Two cables need holding behind the right shoulder's yaw drive. Origin at the shoulder's centre; x to the robot's left, y back, z up. The yaw axis is the z axis.

The drive's clamp has a smooth back of 31 mm radius from z = -85 to -45; its screw heads begin 27.5 mm to either side. Nothing can be screwed into it. Above it, from z = -43.8 to -34.7, two plugs and their screw leave backward, 36 mm wide together.

Each cable has three 2.2 mm cores in a split grommet, 7.5 mm across and 6 long. One grommet sits at (-19.5, 50, -30.5), with the cable running down at 45° toward +x. The other sits at (23.5, 29.5, -57), with the cable running down and toward -x.

The cores flex beyond the grips as the arm moves. Allow for a 20 N tug. Quantity: 100 a year.

With no screws allowed, the part is bonded. A curved shell, 2.2 mm thick, lies on the clamp with 0.05 mm for the glue. It is 52 mm wide, which keeps it off the screw heads, and runs from z = -63 to -45.5, just under the plugs. That gives about 1,000 mm² of bond, so a 20 N tug averages 0.02 MPa.

The lower grommet's eye stands on the shell on a short stalk. The upper one is beyond the plugs, so an arm goes up beside them and then back. The arm is 4.5 mm square there, and the cable, at 45°, pulls across its corners: 20 N at 20 mm gives 37 MPa. Printed PA12 breaks at about 48 MPa, so it bears the tug, but only 1.3 times over.

Both eyes have 1.5 mm walls and a 2.5 mm slit. The cores slip in sideways, then the grommet is closed round them and pushed in.

Eyes at two odd angles on a thin curved shell suit powder printing, which needs no supports.

CAD program (CadQuery, mm):

```python
"""Right shoulder cable saddle."""

import cadquery as cq

LENGTH, WIDE_RING = 56, 31  # the yaw drive
REACH = 92
CAP = 8
BOARD = 1.6
PORT, SOCKET_H = 10.2, 5.2
PORT_Z = BOARD + SOCKET_H / 2
PLUG_W, PLUG_PLAY = 15, 0.2  # the moulded hood of an XT30(2+2) plug
PLUGS_W = 2 * (PORT + PLUG_PLAY) + PLUG_W
KEEPER_WASHER = 9  # one screw between the plugs holds both hoods in
WALL = 2.2
SEAM = 0.3
CORE, GROMMET, GROMMET_WALL = 2.2, 7.5, 1.5  # arm cable
GRIP_L = 6
GRIP_PLAY = 0.05
GRIPS = {  # a split grommet in a slit eye: middle, the cable's heading, the side of the slit, length of the stalk
    "shoulder roll end": ((19.5, 50, -30.5), (-1, 0, -1), (0, 1, 0), 0),
    "shoulder yaw start": ((-23.5, 29.5, -57), (8, 2, -10), (-3, 4, 0), 6),
}
SADDLE_X = (-26, 26)
SADDLE_Z = (-63, -45.5)
SHOULDER_SADDLE_ARM = [((21, 25.5), (22, 30), (-51, -31)), ((21, 25.5), (22, 52), (-35.5, -31))]


def grip_spot(name):
    """A grip's place in its link: z along the cable, y toward the slit."""
    at, heading, slit = (cq.Vector(*v) for v in GRIPS[name][:3])
    return cq.Plane(origin=at, xDir=slit.cross(heading), normal=heading)


def block(xs, ys, zs):
    return cq.Workplane("XY").box(
        xs[1] - xs[0], ys[1] - ys[0], zs[1] - zs[0], centered=False
    ).translate((xs[0], ys[0], zs[0]))


def grip_eye(body, name):
    """The cores go in one by one through the slit; the grommet is then closed round them, pushed in and bonded."""
    stalk, at = GRIPS[name][3], cq.Workplane(grip_spot(name))
    body = body.union(at.circle(GROMMET / 2 + GROMMET_WALL).extrude(GRIP_L / 2, both=True))
    if stalk:
        body = body.union(at.center(0, -stalk / 2).rect(GROMMET, stalk).extrude(GRIP_L / 2, both=True))
    bore = at.circle(GROMMET / 2 + GRIP_PLAY).extrude((3 * GRIP_L + 2) / 2, both=True)
    slit = at.center(0, GROMMET / 2).rect(CORE + SEAM, GROMMET).extrude((GRIP_L + 1) / 2, both=True)
    return body.cut(bore).cut(slit)


def cable_saddle():
    """Bonded to the back of a yaw drive's clamp cap, clear of its screws and of the plugs; it grips the cables that come and go."""
    plugs = LENGTH - CAP + PORT_Z - REACH
    body = (
        cq.Workplane("XY", origin=(0, 0, SADDLE_Z[0]))
        .circle(WIDE_RING + WALL)
        .extrude(SADDLE_Z[1] - SADDLE_Z[0])
        .intersect(block(SADDLE_X, (0, 60), SADDLE_Z).edges("|Y").fillet(3))
    )
    for limb in SHOULDER_SADDLE_ARM:
        body = body.union(block(*limb))
    for name in GRIPS:
        body = grip_eye(body, name)
    ring = cq.Workplane("XY").circle(WIDE_RING + GRIP_PLAY).extrude(-REACH)
    plug_room = (
        cq.Workplane("XZ", origin=(0, 0, plugs))
        .rect(PLUGS_W + 2 * SEAM, KEEPER_WASHER + 2)
        .extrude(-60)
        .edges("|Y")
        .fillet(1)
    )
    return body.cut(ring).cut(plug_room)


def make_left_shoulder_saddle():
    return cable_saddle()


result = make_left_shoulder_saddle().mirror("YZ")
```
